- Soft gripping face for one finger of a gripper that takes fresh mouldings out of a machine.
- Parts: round, 35 to 45 mm across, up to 80 °C, easily marked. They are held by friction, with 10 N normally and 17 N at most. The lowest end of the pad touches first.
- Seat: a flat aluminium leg, 9.5 mm wide and 3.7 mm thick, with 25 mm of length free.
- Two holes through the leg, 13 mm apart about the middle of that length: 3.5 mm across for the first 1.5 mm, countersunk to 4.5 mm at the seat, then 5.5 mm out to the far side.
- The gripping surface may stand at most 3.5 mm off the leg.
- Worn pads are changed at the machine, without glue or loose hardware.
- 3,000 a year, plus spares.

Silicone takes the 80 °C and stays soft enough for fresh plastic. It is transfer moulded, which forms the gripping face and the fastening in one shot.

The slab is 25 x 9.5 x 2.4 mm and covers the seat. On it stand 33 round pimples, 0.5 mm high, in three columns 2.5 mm apart. On a 35 mm part the outer columns sit 2.5² / 35 = 0.18 mm farther from the surface than the middle one. The pimples can squash by that much, so all three columns can share the load.

Two studs hold the pad. Their 4.2 mm heads squeeze through the 3.5 mm holes and spread behind the web. The necks are 1.3 mm long for a 1.5 mm web, so they stay stretched and pull the slab down. The heads' ends are rounded by 0.9 mm and stand 1 mm out of the leg.

Each head is drawn through its hole by a tail moulded onto its end, which is then snipped off. Without the tails the soft heads, 0.7 mm wider than their holes, can't be pulled in. Each tail is 12 mm long and tapers from 2.4 mm at the head to 1.8 mm at the tip. It passes freely through the 3.5 mm hole, and while the head still rests at the seat, 12 - 3.7 = 8.3 mm stands out behind the leg to pull on.

The model, in FreeCAD:

```python
"""Pad. As moulded, with the pull tails that are snipped off once it is fitted."""

import FreeCAD as App
import Part
from FreeCAD import Vector

LEG_T = 3.7
LEG_W = 9.5
PAD_L, PAD_T, PAD_CORNER, PAD_EDGE = 25, 2.4, 0.8, 0.5
PIMPLE_D, PIMPLE_H, PIMPLE_PITCHES, PIMPLE_COUNTS = 1.6, 0.5, (2.2, 2.5), (11, 3)
STUD_PITCH = 13
STUD_HEAD_D = 4.2
STUD_PROUD = 1
STUD_ROUND = 0.9
STUD_D, STUD_GRIP, STUD_NIP = 3.5, 1.5, 0.2         # the necks are short by the nip and pull the pad tight
PULL_TAIL_L, PULL_TAIL_TIP_D = 12, 1.8              # each stud is drawn in by its tail

dome = (PIMPLE_D**2 / 4 + PIMPLE_H**2) / (2 * PIMPLE_H)
neck = STUD_GRIP - STUD_NIP

pad = Part.makeBox(PAD_L, LEG_W, PAD_T, Vector(-PAD_L / 2, -LEG_W / 2, 0))
pad = pad.makeFillet(PAD_CORNER, [e for e in pad.Edges if abs(e.CenterOfMass.z - PAD_T / 2) < 1e-6])
pad = pad.makeFillet(PAD_EDGE, [e for e in pad.Edges if e.CenterOfMass.z > PAD_T - 1e-6])

pimples = []
for i in range(PIMPLE_COUNTS[0]):
    for j in range(PIMPLE_COUNTS[1]):
        x = (i - (PIMPLE_COUNTS[0] - 1) / 2) * PIMPLE_PITCHES[0]
        y = (j - (PIMPLE_COUNTS[1] - 1) / 2) * PIMPLE_PITCHES[1]
        pimples.append(Part.makeSphere(dome, Vector(x, y, PAD_T + PIMPLE_H - dome)))

# Pull-through studs
stud_end = -LEG_T - STUD_PROUD
head = Part.makeCylinder(STUD_HEAD_D / 2, LEG_T + STUD_PROUD - neck, Vector(0, 0, stud_end))
head = head.makeFillet(STUD_ROUND, [e for e in head.Edges if e.CenterOfMass.z < stud_end + 1e-6])
stud = head.fuse(Part.makeCylinder(STUD_D / 2, neck, Vector(0, 0, -neck)))
# Pull tails, as wide at the head as the flat that its rounding leaves
tail = Part.makeCone(PULL_TAIL_TIP_D / 2, STUD_HEAD_D / 2 - STUD_ROUND, PULL_TAIL_L,
                     Vector(0, 0, stud_end - PULL_TAIL_L))
stud = stud.fuse(tail)
studs = [stud.translated(Vector(x, 0, 0)) for x in (-STUD_PITCH / 2, STUD_PITCH / 2)]

result = pad.multiFuse(pimples + studs).removeSplitter()
Part.show(result)
```
